- Back, top and bottom of a hand-held control box for a welding machine. 12 a year.
- Two flat side plates, 2 mm thick, are welded on; overall width is 150 mm.
- A lid 150 × 320 closes the front with M4 screws, 58 to each side of the middle and 14 from top and bottom. It is opened for repairs.
- Switches reach 48 behind the lid, with wiring behind them to about 75.
- The lead enters at the bottom through an M25 gland.
- The box hangs on a fixed peg: a 10 mm neck, 4.7 long, between two 18 mm heads. The neck's top is 265 above the box's lower end.
- It must lift off with one hand and not fall off when knocked.
- Gloves, dust, drops onto concrete.

Drops and gloves speak for steel, and at this volume for a folded box. One strip of 2 mm DC01, 146 wide, wraps the back, top and bottom, so the side plates only have to close a straight section. The box is 108 deep, which leaves about 30 behind the wiring.

At the front, both ends turn in as 22 mm lips for the lid. Two millimetres is too thin for a thread that is used often, so each lip has two 5.4 holes for press-in M4 nuts.

The back has a keyhole. A 22 mm opening passes over the peg's 18 mm head, and an 11 mm slot above it drops onto the neck. The box must rise almost 30 before it comes free, so a knock won't do it. The slot ends 265 up, well above the middle, so the box hangs steadily. The gland's 25.5 hole is in the bottom, at half depth.

Left open, the keyhole would let dust straight onto the switches and their wiring. So a closed cap of 2 mm sheet, a folded strip with two flat sides, is welded all round to the inside of the back, its own inside 30 wide, 12 deep and from 215 to 275 up. The peg's outer head is 4 thick and reaches at most 4.7 + 4 - 2 = 6.7 in, or about 8 with the box tilted, so it clears the cap. The cap stands 12 + 2 = 14 into the box, which still leaves about 30 - 14 = 16 between it and the wiring.

The model, in CadQuery:

```python
"""Pendant body, lying on its back: x across from the middle, y up from the lower end, z from the back to the lid."""

from math import cos, radians, sin
import cadquery as cq


def corners(x, y, centre=(0, 0)):
    return [(centre[0] + i * x, centre[1] + j * y) for i in (1, -1) for j in (1, -1)]


CLINCH_HOLE = {4: 5.4, 5: 6.4}
GLAND_HOLE = 25.5
CAB_Z = 687.5
SHEET_T = 2
SHEET_R = 4
PEG_AT = (205, 122)
PENDANT_W, PENDANT_H, PENDANT_D, PENDANT_LIP, PENDANT_LEAN, PENDANT_Z = 150, 320, 108, 22, 8, 635
LID_SCREWS = corners(58, PENDANT_H / 2 - 14, (0, PENDANT_H / 2))
PEG_D = 10
PEG_HEAD = 18
KEYHOLE_DROP = 30
DUST_CAP_W, DUST_CAP_DEPTH, DUST_CAP_Y = 30, 12, (215, 275)  # inside the cap, with room for the peg's head
KEYHOLE_TOP = (CAB_Z + PEG_AT[0] + PEG_D / 2 - PENDANT_Z + SHEET_T * sin(radians(PENDANT_LEAN))) / cos(radians(PENDANT_LEAN))

# Bent sheet, open at both sides and between the lips
opening = cq.Workplane("XY", origin=(0, PENDANT_LIP, PENDANT_D - SHEET_T)).box(
    PENDANT_W, PENDANT_H - 2 * PENDANT_LIP, 2 * SHEET_T, centered=(True, False, False)
)
body = (
    cq.Workplane("XY")
    .box(PENDANT_W - 2 * SHEET_T, PENDANT_H, PENDANT_D, centered=(True, False, False))
    .edges("|X")
    .fillet(SHEET_R)
    .faces("<X or >X")
    .shell(-SHEET_T)
    .cut(opening)
)

neck = KEYHOLE_TOP - (PEG_D + 1) / 2
body = (
    body.copyWorkplane(cq.Workplane("XY", origin=(0, 0, PENDANT_D)))
    .pushPoints(LID_SCREWS)
    .hole(CLINCH_HOLE[4], SHEET_T)
    .copyWorkplane(cq.Workplane("XZ", origin=(0, 0, PENDANT_D / 2)))
    .pushPoints([(0, 0)])
    .hole(GLAND_HOLE, SHEET_T)
    .copyWorkplane(cq.Workplane("XY"))
    .pushPoints([(0, neck - KEYHOLE_DROP / 2)])
    .slot2D(KEYHOLE_DROP + PEG_D + 1, PEG_D + 1, 90)
    .cutBlind(SHEET_T)
    .copyWorkplane(cq.Workplane("XY"))
    .pushPoints([(0, neck - KEYHOLE_DROP)])
    .circle(PEG_HEAD / 2 + 2)
    .cutBlind(SHEET_T)
)

# Dust cap over the keyhole, welded to the inside of the back: a folded strip and two flat sides
low, high, top = DUST_CAP_Y[0] - SHEET_T, DUST_CAP_Y[1] + SHEET_T, DUST_CAP_DEPTH + 2 * SHEET_T
cap_base = cq.Workplane("XY", origin=(0, (low + high) / 2, SHEET_T))
cap_inside = (
    cap_base.box(DUST_CAP_W, high - low - 2 * SHEET_T, DUST_CAP_DEPTH, centered=(True, True, False))
    .faces(">Z")
    .edges("|X")
    .fillet(SHEET_R - SHEET_T)
)
strip = (
    cap_base.box(DUST_CAP_W, high - low, top - SHEET_T, centered=(True, True, False))
    .faces(">Z")
    .edges("|X")
    .fillet(SHEET_R)
    .cut(cap_inside)
)
sides = cap_base.pushPoints([(s * (DUST_CAP_W + SHEET_T) / 2, 0) for s in (1, -1)]).box(
    SHEET_T, high - low, top - SHEET_T, centered=(True, True, False)
)

result = body.union(strip).union(sides)
```
